A spot lamp sits beside the nose of a mist cannon. This part houses it on the right side of the plastic cover. Measure along the duct from its inlet, and up and out from its axis.

- Lamp: 50 mm body, 30 mm deep, with a 58 mm collar; it faces forward at 880, 25 up and 372 out, with its cable at the rear.
- Cover: 3 mm thick. Its flank lies 360 out at 555 and falls to 268 at 890, and blends into a round nose of radius 352 that starts to narrow at about 640 and reaches a slope of 13° at about 800.
- Two 4.8 × 16 tapping screws come from inside the cover at 690 and 800, 82° from the top. The lamp's cable comes through at 745.
- Below axis height a separate lower cover must slide past.
- Spray, with heat held down by cooling water. 30 a year.

The back of this part must follow a flank that runs into a tapering round nose. A mould for that doesn't pay at 30 a year, and bent sheet can't follow it. Sintered nylon can, so I print it in PA12 and paint it.

The shape is a wedge from 550 to 880. At the rear it stands only 18 mm off the flank, and it grows to 412 mm out at the front, where the lamp needs the depth. The back is cut to the cover's own surface with 0.1 mm of clearance. A straight cut lets the lower cover pass, 3 mm off it. With only 0.1 mm there too, the lower cover could jam, since sintering scatters by 0.3 mm or more and paint takes about 0.1 mm. The cut starts 3 mm above axis height, so that no ledge hangs close over the lower cover's top edge.

Inside it is hollow, with walls of about 4 mm, so the cable runs free from its hole to the lamp. The front 36 mm stay solid. A 50.2 mm bore, 30 mm deep, takes the lamp, which is glued in, and a 12 mm hole lets its cable through.

Two 14 mm bosses with 3.9 mm holes take the screws, which bite about 13 mm deep.

The part in FreeCAD (millimetres):

```python
"""Right pod. x points up and y out to the right, both from the duct's axis; z runs along the duct from its inlet."""

import math
import FreeCAD as App
import Part
from FreeCAD import Vector

Z = Vector(0, 0, 1)
NOSE_SLOPE = 13
SHELL_R = 352
SHELL_U = (14, 925)
NOSE_U = 720
NOSE_FILLET = 700
LIP = (900, 291)
FLANK, CREASE_W, SHELF, DRAFT = 360, 160, 36, 3
BLISTER = ((8, 308), (90, FLANK - 10), (112, FLANK - 2.5), (138, FLANK), (555, FLANK), (590, FLANK - 5), (890, 268))  # station, half width
POD_U, POD_SCREW_U, POD_ANGLE, POD_LAMP = (550, 880), (690, 800), 82, (25, 372)


def cos(angle):
    return math.cos(math.radians(angle))


def tan(angle):
    return math.tan(math.radians(angle))


def outline(*corners):
    """A closed wire through corners (x, y) or (x, y, radius)."""
    points = [Vector(*c[:2]) for c in corners]
    bends = []
    for corner, before, spot, after in zip(corners, points[-1:] + points[:-1], points, points[1:] + points[:1]):
        radius = corner[2] if len(corner) > 2 else 0
        if radius:
            a = (spot - before).normalize()
            b = (after - spot).normalize()
            half = a.getAngle(b) / 2
            reach = radius * math.tan(half)
            middle = spot + (b - a).normalize() * (radius / math.cos(half) - radius)
            bends.append((spot - a * reach, middle, spot + b * reach))
        else:
            bends.append((spot, None, spot))
    edges = []
    for (start, middle, end), following in zip(bends, bends[1:] + bends[:1]):
        if middle is not None:
            edges.append(Part.Arc(start, middle, end).toShape())
        edges.append(Part.LineSegment(end, following[0]).toShape())
    return Part.Wire(edges)


def beside(line, t):
    """The line that runs t to the left of a line of corners, with their radii."""
    ways = [(Vector(*b[:2]) - Vector(*a[:2])).normalize() for a, b in zip(line, line[1:])]
    out = []
    for corner, a, b in zip(line, ways[:1] + ways, ways + ways[-1:]):
        spot = Vector(*corner[:2]) + Z.cross(a + b) * (t / (1 + a.dot(b)))
        out.append((spot.x, spot.y, corner[2] - t * math.copysign(1, a.cross(b).z) if len(corner) > 2 else 0))
    return out


def section(angle, *corners):
    """A half section (radius, z), turned about the axis; angle 0 is the top."""
    face = Part.Face(outline(*corners))
    return face.rotated(Vector(), Vector(1, 0, 0), 90).rotated(Vector(), Z, angle)


def rod(d, place, start, end):
    """A cylinder along the z of a place."""
    return Part.makeCylinder(d / 2, end - start, Vector(0, 0, start)).transformed(place.toMatrix())


def on_shell(u, angle):
    """A place on the shell's round outside, with z square to it; angle 0 is the top."""
    start = NOSE_U - NOSE_FILLET * tan(NOSE_SLOPE / 2)
    lean = min(math.degrees(math.asin(max(u - start, 0) / NOSE_FILLET)), NOSE_SLOPE)
    radius = SHELL_R - (NOSE_FILLET * (1 - cos(lean)) if lean < NOSE_SLOPE else (u - NOSE_U) * tan(NOSE_SLOPE))
    turn = App.Placement(Vector(), App.Rotation(Z, angle))
    return turn * App.Placement(Vector(radius, 0, u), App.Rotation(Vector(0, 1, 0), 90 - lean))


POD_SEATS = [on_shell(u, POD_ANGLE) for u in POD_SCREW_U]
SHELL_LINE = [(SHELL_R, -20), (SHELL_R, NOSE_U, NOSE_FILLET), (SHELL_R - (LIP[0] - NOSE_U) * tan(NOSE_SLOPE), LIP[0], 40), (2 * LIP[1] - 310, 2 * SHELL_U[1] - LIP[0])]


def shell_round(inset=0):
    """The upper half of the round body, inset from its outside."""
    line = beside(SHELL_LINE, inset)
    return section(-90, *line, (0, line[-1][1]), (0, line[0][1])).revolve(Vector(), Z, 180)


def shell_blister(inset=0):
    """The flat flanks with their crease and shelf."""
    rows = []
    for u, y, _ in beside(BLISTER, -inset):
        y += inset
        crease = y - CREASE_W * tan(DRAFT)
        flank = beside([(CREASE_W + 90, crease - 90 / tan(SHELF)), (CREASE_W, crease, 20), (-100, y + 100 * tan(DRAFT))], inset)
        row = outline(*flank, *[(w, -v, r) for w, v, r in flank[::-1]])
        rows.append(row.translated(Vector(0, 0, u)))
    return Part.makeLoft(rows, True, True)


def pod_body(inset, start, end):
    """A wedge that grows out of the flank toward the front; its top is creased, and rises to the shell."""
    rows = []
    for u in (start, end):
        f = (u - POD_U[0]) / (POD_U[1] - POD_U[0])
        outer, low, high = 378 + 34 * f - inset, inset - 32 + 14 * f, 88 - 18 * f - inset
        crease = 364 - 40 * f - inset / 2
        ledge = high + (outer - crease) * 0.2
        row = outline((low, 260), (low, outer, 9 - inset), (high, outer, 9 - inset), (ledge, crease), (ledge + (crease - 260) * 0.9, 260))
        rows.append(row.translated(Vector(0, 0, u)))
    return Part.makeLoft(rows, True, True)


def make_right_pod():
    # the screw bosses stay standing in the hollow
    hollow = pod_body(4, POD_U[0] + 4, POD_U[1] - 36)
    for place in POD_SEATS:
        hollow = hollow.cut(rod(14, place, -2, 90))
    pod = pod_body(0, *POD_U).cut(hollow)
    pod = pod.cut(shell_round(-0.1)).cut(shell_blister(-0.1))

    # straight down, 3 mm clear of the lower cover's side and top edge
    cover = section(90, *beside(SHELL_LINE, -3), (0, SHELL_U[1]), (0, 0))
    pod = pod.cut(cover.translated(Vector(3, 0, 0)).extrude(Vector(-63, 0, 0)))

    for place in POD_SEATS:
        pod = pod.cut(rod(3.9, place, -2, 18))
    lamp = App.Placement(Vector(*POD_LAMP, POD_U[1]), App.Rotation())
    pod = pod.cut(rod(50.2, lamp, -30, 0))
    return pod.cut(rod(12, lamp, -40, 0))


result = make_right_pod()
Part.show(result)
```
